Each RF amplifier in a generator has one transistor that gives off up to 730 W (2,080 W in, 1,350 W out). We need the piece that carries this heat to a water-cooled aluminium plate and supports the amplifier's circuit board.

- Datum: the middle of the board's underside, x and y in mm.
- Board: 96 x 140, 0.8 thick, soldered down over its area.
- Transistor: flange 32.3 x 10.2 x 1.6, without screw holes, middle at (0, -30). Its leads leave level with the flange's top and must land on the board's top.
- The plate has M4 threads at x ±40, y -48, -12 and 36. The board is open there.
- Two output leads end at the board's underside at (±11.5, 34) and carry a high RF voltage.
- The board and its parts are 24.8 high, under a deck 40 above the plate.
- 800 a year, two per generator.

The heat leaves a flange of 32.3 x 10.2 mm, or 730 / 329 = 2.2 W/mm². It has to spread before it crosses the joint to the plate. Copper conducts more than twice as well as the plate's aluminium and takes solder directly, which a flange without screw holes needs. I mill it from 8 mm thick copper, as large as the board.

- A trench 0.8 mm deep sinks the 1.6 mm flange until its top is level with the 0.8 mm board, so the leads lie flat.
- The trench is 37 x 10.6 mm. The extra length keeps the cutter's 2.5 mm corner radii away from the flange's square corners.
- Six 4.5 mm holes let the screws bear on copper and not on the board. Four of them stand 18 mm in front of and behind the transistor's middle, but 40 mm to its sides. Through 8 mm of copper a screw presses the joint only about 12 mm around itself, and the flange's nearest corner is 27 mm away. Under the transistor, where most heat crosses, the joint therefore depends on flat faces and a thin film of thermal paste. With the heat spread over about 48 x 26 mm and paste of 1 W/(m K), each 0.01 mm of film costs about 6 K at 730 W. I therefore ask for an underside flat within 0.02 mm between these four screws, and the plate needs the same there. The gap is then 0.04 mm at most, which costs about 23 K.
- Under the output leads, two pockets of 16 mm diameter and 3 mm depth keep the copper away from the RF voltage.

The part in OpenSCAD (millimetres):

```openscad
// Heat spreader. Underside flat within 0.02 mm between the four screws around the transistor.

$fn = 96;
eps = 0.01;

CLEAR_4 = 4.5;

function grid(xs, ys) = [for (x = xs, y = ys) [x, y, 0]];

AMP = [96, 140];
SPREADER_T = 8;
AMP_HOLES = grid([-40, 40], [-48, -12, 36]);
FET_Y = -30;
TRENCH = [37, 10.6, 2.5, 0.8];  // length, width, corner radius, depth
CORE_Y = 8;
WINDING_R = 11.5;
WINDING_LEAD = 22;
WINDING_BEND = 4;
WINDING_LEGS = grid([-WINDING_R, WINDING_R], [CORE_Y + WINDING_LEAD + WINDING_BEND]);
POCKET = [16, 3];  // keeps the metal away from leads that pass through a board

module rounded_rectangle(x, y, r) {
    offset(r = r)
        square([x - 2 * r, y - 2 * r], center = true);
}

module holes(points, d, depth) {
    for (p = points)
        translate([p.x, p.y, p.z - depth])
            cylinder(d = d, h = depth + eps);
}

difference() {
    translate([-AMP.x / 2, -AMP.y / 2, -SPREADER_T])
        cube([AMP.x, AMP.y, SPREADER_T]);

    translate([0, FET_Y, -TRENCH[3]])
        linear_extrude(TRENCH[3] + eps)
            rounded_rectangle(TRENCH[0], TRENCH[1], TRENCH[2]);

    holes(AMP_HOLES, CLEAR_4, SPREADER_T + eps);
    holes(WINDING_LEGS, POCKET[0], POCKET[1]);
}
```
